This is the body of a ball lift: 40 mm balls enter low in front, a wheel with three fingers pushes them round and up, and they leave at the top in single file.

Datum: the wheel's axis, at the depth of the ball centres. (side, up), then depth to the rear.
- Fingers: 43 mm radius, depth 0, 25 rpm. The gear journal behind them is 12.15 mm.
- Gear pins, 2 mm: (-29.7, 29.7) and (-34.8, 50.1). Motor: (-55.3, 54.4), can 24.4 x 31, facing rearward at depth 22. It must come out with its 7.3 mm pinion on.
- A clear front cover meets the body at depth 2, held by an M4 stud at (31.5, 248). Below it a scoop is screwed to the body at (±50, -50), depth 2.
- Two rear lids meet it at depth 42, with ST2.9 screws. The upper one, at (±20, 130) and (±20, 304), carries the body; the lower one has its screws at (±36, -34) and (±72, 44).
- An upper guide, 71 mm wide inside, slips over from 325 up; M3 screws from both sides at 321.5 up, depth -16. Its 4.1 mm pegs enter from both sides at 332 up, depth 16, and an ST2.9 screw from the front at (-31.7, 328.5), depth -24.
- A 7 x 28 mm coil spring must stop the stack falling back.

The top carries 0.8 kg, 90 mm forward. Jam torque is 1.5 N m. 12,000 a year.

One wall does most of the work. It is 2.5 mm thick and starts at depth 22: balls run in front of it, gears sit behind. The ball way opens forward and the gear case rearward, so an ABS moulding releases both from two mould halves. Side pins make only the guide's holes, two of which take M3 inserts.

The round track has a radius of 58 mm, which puts ball centres at 38 mm, inside the fingers' 43 mm. Balls rise on the right and reach the middle through a gentle S-bend, because a sharp one would press them into the walls. The straight channel is 44 mm wide.

The spring stands on a peg 17.5 mm off centre, so its near side is at 14 mm. A ball against the opposite wall reaches 18 mm and bends it 4 mm into a niche.

Bosses hold the gear pins close to their wheels. A keyhole with a 7.7 mm end lets the motor out with its pinion on. The guide slips over a narrowed neck.

The model, in build123d:

```python
"""Column. x runs to the side, y to the rear and z up; the brief's datum, the wheel's axis at the depth of the ball centres, lies at x 0, y 182, z 126."""

import math
from build123d import *

WALL = 2.5
THIN = 2.0
RIB = 1.8
DRAFT = 0.6
PILOT, CLEAR, BOSS = 2.3, 3.2, 6.0                     # ST2.9 tapping screws
REAR_Y = 248
PANEL_DEPTH = 10
REAR_TOP = 238
COLUMN_HALF = 38
COLUMN_TOP = 451
NECK_TOP = 464
FACE_Y = 184
FLOOR_Y = 204
SEAM_Y = 224
CHANNEL_HALF = 22
FLARE_X = 49
FEED_Z = 126
TRACK_R = 58
DOME_Y = 162.5
SCOOP_TOP = 137
FINGER_Y = 182
COVER_STUD = (31.5, 374)
COVER_RIB_Z = [213 + 47 * k for k in range(5)]
BACK_SCREWS, FEED_PLATE_SCREWS, COLLECTOR_SCREW = [(20, 256), (20, 430)], [(36, 92), (72, 170)], (50, 76)
WIRE_HOLE, WIRE_HOLE_D = (-29.5, 310), 10              # passes the plug of the feed motor
CHECK_AT = (17.5, 246)
PEG_D = 5.25
PEG_LENGTH = 7
CHECK_ROOM, CHECK_ROOM_X, CHECK_ROOM_Y = 20, 30, (174, 199)      # the niche into which the check spring swings
FINE = 0.5
COARSE = 1
SMALL = 12
LARGE = 72
FINE_CENTRES, COARSE_CENTRES = FINE * (SMALL + LARGE) / 2, COARSE * (SMALL + LARGE) / 2
WHEEL_W = 3
COARSE_W = 6
GEAR_PIN = 2
GEAR_PIN_SEAT = GEAR_PIN - 0.015
FEED_GEAR_Y = (211.5, 215, 221.6)                      # rear faces of the three wheels
GUIDE_SCREW = (166, 447.5)
GUIDE_PEG = (198, 458)
TOWER_X, FACE_SCREW, GUIDE_FRONT = (30.7, 34.7), (-31.7, 454.5), 158
CRANK_Y = 172
X, Y, Z = "X", "Y", "Z"


def spot(axis, a, b, level):
    """The point (a, b) of a sketch across the axis: (y, z) across X, (x, z) across Y, (x, y) across Z."""
    return Vector({X: (level, a, b), Y: (a, level, b), Z: (a, b, level)}[axis])


def polar(centre, radius, angle):
    return centre[0] + radius * math.cos(math.radians(angle)), centre[1] + radius * math.sin(math.radians(angle))


def lean(length, draft=DRAFT):
    return abs(length) * math.tan(math.radians(draft))


def flipped(points):
    return [(-p[0], *p[1:]) for p in points]


def both(points):
    """Points of the right side, followed by their mirror images."""
    return points + flipped(points)[::-1]


def rect(a0, a1, b0, b1, r=0):
    return [(a0, b0, r), (a1, b0, r), (a1, b1, r), (a0, b1, r)]


def strip(a, b, width, r=0):
    """A rib of that width from a to b."""
    angle = math.degrees(math.atan2(b[1] - a[1], b[0] - a[0]))
    return [(*polar(p, width / 2, angle + turn), r) for p, turn in ((a, -90), (b, -90), (b, 90), (a, 90))]


def outline(axis, points, level, inset=0.0, slopes=(0, 0)):
    """A sketch through corners (a, b) or (a, b, radius), moved inward by inset, on a plane that may slope."""
    flat = [Vector(p[0], p[1]) for p in points]
    sense = math.copysign(1, sum(p.cross(q).Z for p, q in zip(flat, flat[1:] + flat[:1])))
    place = lambda v: spot(axis, v.X, v.Y, level + slopes[0] * v.X + slopes[1] * v.Y)
    corners = []
    for k, p in enumerate(flat):
        come, go = (p - flat[k - 1]).normalized(), (flat[(k + 1) % len(flat)] - p).normalized()
        turn = math.atan2(come.cross(go).Z, come.dot(go))
        p = p + Vector(-come.Y - go.Y, come.X + go.X) * (sense * inset / (1 + come.dot(go)))
        radius = points[k][2] if len(points[k]) > 2 else 0
        if radius:
            radius = max(radius - inset * sense * math.copysign(1, turn), 0.2)
            reach, bulge = radius * math.tan(abs(turn) / 2), radius / math.cos(turn / 2) - radius
            corners.append([p - come * reach, p + (go - come).normalized() * bulge, p + go * reach])
        else:
            corners.append([p])
    edges = []
    for corner, following in zip(corners, corners[1:] + corners[:1]):
        if len(corner) == 3:
            edges.append(Edge.make_three_point_arc(*map(place, corner)))
        if (following[0] - corner[-1]).length > 1e-6:
            edges.append(Edge.make_line(place(corner[-1]), place(following[0])))
    return Face(Wire(edges))


def pad(axis, points, start, end, draft=DRAFT, inset=0.0, mode=Mode.ADD):
    """Extrudes an outline from one level to another; it narrows by the draft on its way."""
    sketch = outline(axis, points, start, inset)
    if not draft:
        return extrude(sketch, abs(end - start), dir=spot(axis, 0, 0, end - start), mode=mode)
    return loft([sketch, outline(axis, points, end, inset + lean(end - start, draft))], ruled=True, mode=mode)


def pocket(axis, points, start, end, draft=DRAFT, inset=0.0):
    return pad(axis, points, start, end, draft, inset, Mode.SUBTRACT)


def boss(axis, centres, d, start, end, draft=DRAFT, mode=Mode.ADD):
    """Round bosses of diameter d at their root."""
    planes = [Plane(spot(axis, a, b, start), z_dir=spot(axis, 0, 0, end - start)) for a, b in centres]
    height = abs(end - start)
    if draft:
        return add([Solid.make_cone(d / 2, d / 2 - lean(height, draft), height, plane) for plane in planes], mode=mode)
    return add([Solid.make_cylinder(d / 2, height, plane) for plane in planes], mode=mode)


def hole(axis, centres, d, start, end, draft=0):
    return boss(axis, centres, d, start, end, draft, Mode.SUBTRACT)


def pilot(axis, centres, mouth, end, d=PILOT):
    """The hole for a tapping screw; it narrows with its core pin."""
    return hole(axis, centres, d, mouth, end, 0.5)


FEED_ANGLES, SWEEP_ANGLES = (135, 104, 168), (-30, -150, 170)
FEED_TRAIN, SWEEP_TRAIN = [(0, FEED_Z)], [(0, CRANK_Y)]
for centres, feed_angle, sweep_angle in zip((COARSE_CENTRES, FINE_CENTRES, FINE_CENTRES), FEED_ANGLES, SWEEP_ANGLES):
    FEED_TRAIN.append(polar(FEED_TRAIN[-1], centres, feed_angle))
    SWEEP_TRAIN.append(polar(SWEEP_TRAIN[-1], FINE_CENTRES, sweep_angle))
FEED_MOTOR_HOLES = 17
MOTOR_SPIGOT = 6.45
FEED_MOTOR_EXIT = polar(FEED_TRAIN[3], 7.5, FEED_ANGLES[2])      # a keyhole lets the motor out with its pinion on
FEED_MOTOR_SCREWS = [polar(FEED_TRAIN[3], FEED_MOTOR_HOLES / 2, FEED_ANGLES[2] + a) for a in (90, -90)]
FOOT_R = TRACK_R + WALL
FOOT = [(FOOT_R, FEED_Z - FOOT_R, FOOT_R), (FOOT_R, 144, 4), (84, 158, 8), (84, 186, 14), (COLUMN_HALF, 218, 8)]
NECK_HALF = COLUMN_HALF - WALL - 0.2
EAR_Z = REAR_TOP - lean(REAR_Y + PANEL_DEPTH - SEAM_Y)
FLARE = both([(FLARE_X, EAR_Z, 2), (FLARE_X, 335, 300), (COLUMN_HALF + 0.2, 435, 100), (COLUMN_HALF + 0.2, COLUMN_TOP - 0.2)])
S_ANGLE, STRIPPER_ANGLES = 45, (24, 41)
S_REACH = TRACK_R * math.tan(math.radians(S_ANGLE / 2))
S_CORNER = FEED_Z + S_REACH + (TRACK_R - CHANNEL_HALF) / math.tan(math.radians(S_ANGLE))
S_CENTRE, S_OUTER = (CHANNEL_HALF + TRACK_R, S_CORNER + S_REACH), TRACK_R + 2 * CHANNEL_HALF
LIP, STRIPPER_END = [polar(S_CENTRE, S_OUTER, 180 + a) for a in STRIPPER_ANGLES]
STRIPPER = [LIP, (LIP[0] - 2.6, LIP[1] + 1), (STRIPPER_END[0] - 2.4, STRIPPER_END[1] - 0.6), STRIPPER_END]
BALL_WAY = [(CHANNEL_HALF, NECK_TOP + 8), (CHANNEL_HALF, S_CORNER, TRACK_R), (TRACK_R, FEED_Z + S_REACH, TRACK_R), (TRACK_R, FEED_Z - TRACK_R, TRACK_R),
            (-TRACK_R, FEED_Z - TRACK_R, TRACK_R), (-TRACK_R, LIP[1], 33), LIP,
            (-CHANNEL_HALF, S_CENTRE[1] - S_OUTER * math.tan(math.radians(STRIPPER_ANGLES[0] / 2)), S_OUTER - 2), (-CHANNEL_HALF, NECK_TOP + 8)]


def side_bays():
    """The wire channels beside the balls; both widen near the foot, where the left one holds the feed motor."""
    with BuildPart() as bays:
        pad(Y, both([(52, 143), (81.5, 159.5, 6), (81.5, 184.6, 12), (35.3, 216.8, 10), (35.3, 436.5), (TOWER_X[0], 440.5), (TOWER_X[0], NECK_TOP + 5)]), FACE_Y, FLOOR_Y)
        pad(Y, BALL_WAY, FACE_Y, FLOOR_Y, -DRAFT, -THIN, Mode.SUBTRACT)
    return bays.part


def track_wall():
    """Carries the outer wall of the track forward to the cover, so that a ball can't be squeezed out sideways."""
    front = DOME_Y + 0.3
    with BuildPart() as wall:
        pad(Y, BALL_WAY, FACE_Y, front, inset=-THIN)
        pocket(Y, BALL_WAY, FACE_Y, front, -DRAFT)
        pad(Y, rect(0, 100, SCOOP_TOP + 0.3, 200), FACE_Y, front, mode=Mode.INTERSECT)
    return wall.part


SWEEP_NOTCH = (rect(-30, -24, NECK_TOP - 4, NECK_TOP + 2), SEAM_Y, FLOOR_Y + 6.5)      # lets motor leads up into the guide

gears, motor = FEED_TRAIN[1:3], FEED_TRAIN[3]
behind, thrust, ears = FLOOR_Y + WALL, FEED_GEAR_Y[2] - COARSE_W - 0.2, both([COLLECTOR_SCREW])
tower, shoulder = rect(*TOWER_X, 443.2, 452, 1), rect(32.4, 35.2, 442, 447.2, 0.5)
with BuildPart() as column:
    pad(Y, both(FOOT + [(COLUMN_HALF, COLUMN_TOP), (NECK_HALF, COLUMN_TOP), (NECK_HALF, NECK_TOP)]), SEAM_Y, FACE_Y)
    pad(Y, FLARE, SEAM_Y, SEAM_Y - WALL, 0)
    for x, z in ears:
        pad(Y, strip((x * 0.82, z + 8), (x, z), 2.8), SEAM_Y, FACE_Y)
    boss(Y, ears, BOSS + 1.5, SEAM_Y, FACE_Y)
    pocket(Y, BALL_WAY, FACE_Y, FLOOR_Y)
    add(side_bays(), mode=Mode.SUBTRACT)
    pocket(Y, both(FOOT + [(COLUMN_HALF, COLUMN_TOP - 1), (NECK_HALF - 1, COLUMN_TOP - 1), (NECK_HALF - 1, NECK_TOP)]), SEAM_Y, behind, inset=WALL)
    add(track_wall())
    # stripper, low enough for the fingers to pass over it
    pad(Y, STRIPPER, FLOOR_Y + 1, FINGER_Y + 5)
    pad(Y, strip((0, S_CENTRE[1]), (0, NECK_TOP - 0.6), RIB), FLOOR_Y + 1, FLOOR_Y - 1.5)
    for z in COVER_RIB_Z[1:]:
        pad(Y, strip((-CHANNEL_HALF - 1, z), (CHANNEL_HALF + 1, z), RIB), FLOOR_Y + 1, FLOOR_Y - 1)
    boss(Y, [CHECK_AT], PEG_D, FLOOR_Y, FLOOR_Y - PEG_LENGTH, 0)
    hole(Y, [CHECK_AT], 2.2, behind, FLOOR_Y - PEG_LENGTH + 1.5)
    pocket(Y, strip((CHANNEL_HALF - 1, CHECK_AT[1]), (CHECK_ROOM_X, CHECK_AT[1]), CHECK_ROOM), FACE_Y, CHECK_ROOM_Y[1], 3)
    boss(Y, [COVER_STUD], 8.4, FLOOR_Y + 1, FACE_Y)
    hole(Y, [COVER_STUD], 4.7, behind, FACE_Y, 0.5)
    pad(Y, rect(COVER_STUD[0] - 5.5, COVER_STUD[0] - 3.6, COVER_STUD[1] - 4, COVER_STUD[1] + 4), behind - 1, behind + 3)      # keeps the stud's head from turning
    for side in (tower, flipped(tower)):
        pad(Y, side, FACE_Y + 1, GUIDE_SCREW[0] - 4.9, 0.5)
    boss(Y, [FACE_SCREW], BOSS, FLOOR_Y, GUIDE_FRONT + WALL + 0.3, 0.5)
    pilot(Y, [FACE_SCREW], GUIDE_FRONT, GUIDE_FRONT + 12)
    for side in (shoulder, flipped(shoulder)):
        pocket(Y, side, behind + 1, FACE_Y + 3)
    # seats of the feed motor and its gears
    boss(Y, FEED_TRAIN[:1], 17, behind - 1, thrust)
    hole(Y, FEED_TRAIN[:1], 12.4, thrust, FLOOR_Y, 0.5)
    for centre, y in zip(gears, FEED_GEAR_Y[1::-1]):
        boss(Y, [centre], 4.6, behind - 1, y - WHEEL_W - 0.15)
    hole(Y, gears, GEAR_PIN_SEAT, SEAM_Y, FLOOR_Y + 1)
    hole(Y, [motor], MOTOR_SPIGOT, FLOOR_Y, behind)
    hole(Y, [FEED_MOTOR_EXIT], 7.7, FLOOR_Y, behind)
    pocket(Y, strip(motor, FEED_MOTOR_EXIT, 3.6), FLOOR_Y, behind, 0)
    hole(Y, FEED_MOTOR_SCREWS, CLEAR, FLOOR_Y, behind)
    hole(Y, [WIRE_HOLE], WIRE_HOLE_D, FLOOR_Y, behind)
    pocket(Y, *SWEEP_NOTCH)
    screws = both(BACK_SCREWS + FEED_PLATE_SCREWS)
    boss(Y, screws, BOSS + 0.3, behind - 1, SEAM_Y)
    pilot(Y, screws, SEAM_Y, behind)
    pilot(Y, ears, FACE_Y, FLOOR_Y - 10)
    hole(Y, ears, 4.2, SEAM_Y, FLOOR_Y - 10, DRAFT)
    for side in (1, -1):
        hole(X, [GUIDE_SCREW], 4, 29 * side, 40 * side)      # M3 heat-set insert
        hole(X, [GUIDE_PEG], 4.2, 29 * side, 40 * side)

result = column.part
```
